Two of these in each cooler pull it onto a processor, so 400,000 are needed a year. Taking the bracket's face as z = 0, an M3 post rises 4.5 mm; the screw must stop on that face with its spring's upper end at z = 13.5, while the spring (8.1 mm outside, 5.5 inside) stands on a wing at z = 6.6 and the screw passes through a 5.2 mm hole in it. When undone, the screw rises until the spring is 9 mm long, where a DIN 6799 size 4 ring, 0.7 mm thick, must meet the wing's underside, 1 mm below the spring's foot; the load is 145 N, and a size 2 cross screwdriver with a 6 mm shaft works from above.

The bracket is the stop, so the shank's length sets the spring force: 13.5 mm from head to end. A 5 mm shank runs freely in both spring and wing, and an 8.5 mm head covers the whole spring.

Boron bolt steel is cold headed with its cross recess, then turned, tapped, hardened to class 8.8 and nickel plated. The M3 thread is 6 mm deep for the 4.5 mm post, with a 3.6 mm countersink to find it.

The ring's groove starts 9.95 mm under the head, which puts the ring against the wing at rest. Its 4 mm floor lies over the thread and leaves a 0.5 mm wall. That section has π/4 × (4² - 3²) = 5.5 mm², so 145 N gives 26 MPa, little for this steel. Tightening against the bracket twists it harder, which is to be tested.

The part in CadQuery (millimetres):

```python
"""Mounting screw. Here z = 0 is the head's underside, 13.5 mm above the bracket's face once tightened."""

from math import radians, tan
import cadquery as cq

WING_T = 2.5
HEAD_D, HEAD_H, HEAD_R, SHANK_D, SHANK_L = 8.5, 2.7, 1.5, 5, 13.5
CROSS_L, CROSS_W, CROSS_DEPTH = 4.6, 1.1, 2
POST_D = 3
POST_DEPTH = 6
POST_DRILL = 2.5
POST_DRILLED = 7.5
POST_MOUTH = 3.6
SPRING_L = 9
SPRING_SUNK = 1.5
ECLIP_GROOVE = 4
ECLIP_GROOVE_W = 0.75
ECLIP_T = 0.7
ECLIP_Z = SPRING_SUNK - SPRING_L - WING_T - ECLIP_T

# Head
screw = (
    cq.Workplane("XY")
    .circle(HEAD_D / 2)
    .extrude(HEAD_H)
    .faces(">Z").edges().fillet(HEAD_R)
    .faces("<Z").edges().fillet(0.4)
)

# Shank, rounded at its tip and under the head
neck = cq.selectors.BoxSelector(
    (-SHANK_D / 2 - 0.1, -SHANK_D / 2 - 0.1, -0.1),
    (SHANK_D / 2 + 0.1, SHANK_D / 2 + 0.1, 0.1),
    boundingbox=True,
)
screw = (
    screw.union(cq.Workplane("XY").circle(SHANK_D / 2).extrude(-SHANK_L))
    .faces("<Z").edges().fillet(0.4)
    .edges(neck).fillet(0.2)
)

# A tapered size 2 cross recess, drawn with straight walls
cross_recess = (
    cq.Sketch()
    .rect(CROSS_L, CROSS_W)
    .rect(CROSS_W, CROSS_L)
    .rect(2 * CROSS_W, 2 * CROSS_W, angle=45)
    .clean()
)
screw = screw.cut(
    cq.Workplane("XY", origin=(0, 0, HEAD_H)).placeSketch(cross_recess).extrude(-CROSS_DEPTH)
)

# E-clip groove
screw = screw.cut(
    cq.Workplane("XY", origin=(0, 0, ECLIP_Z))
    .circle(HEAD_D / 2)
    .circle(ECLIP_GROOVE / 2)
    .extrude(ECLIP_GROOVE_W)
)

# Stepped post hole with a chamfered mouth and a drill point
post_hole = (
    cq.Workplane("XZ", origin=(0, 0, -SHANK_L))
    .polyline([
        (0, 0),
        (POST_MOUTH / 2, 0),
        (POST_D / 2, (POST_MOUTH - POST_D) / 2),
        (POST_D / 2, POST_DEPTH),
        (POST_DRILL / 2, POST_DEPTH),
        (POST_DRILL / 2, POST_DRILLED),
        (0, POST_DRILLED + POST_DRILL / 2 * tan(radians(31))),
    ])
    .close()
    .revolve(360, (0, 0, 0), (0, 1, 0))
)

result = screw.cut(post_hole)
```
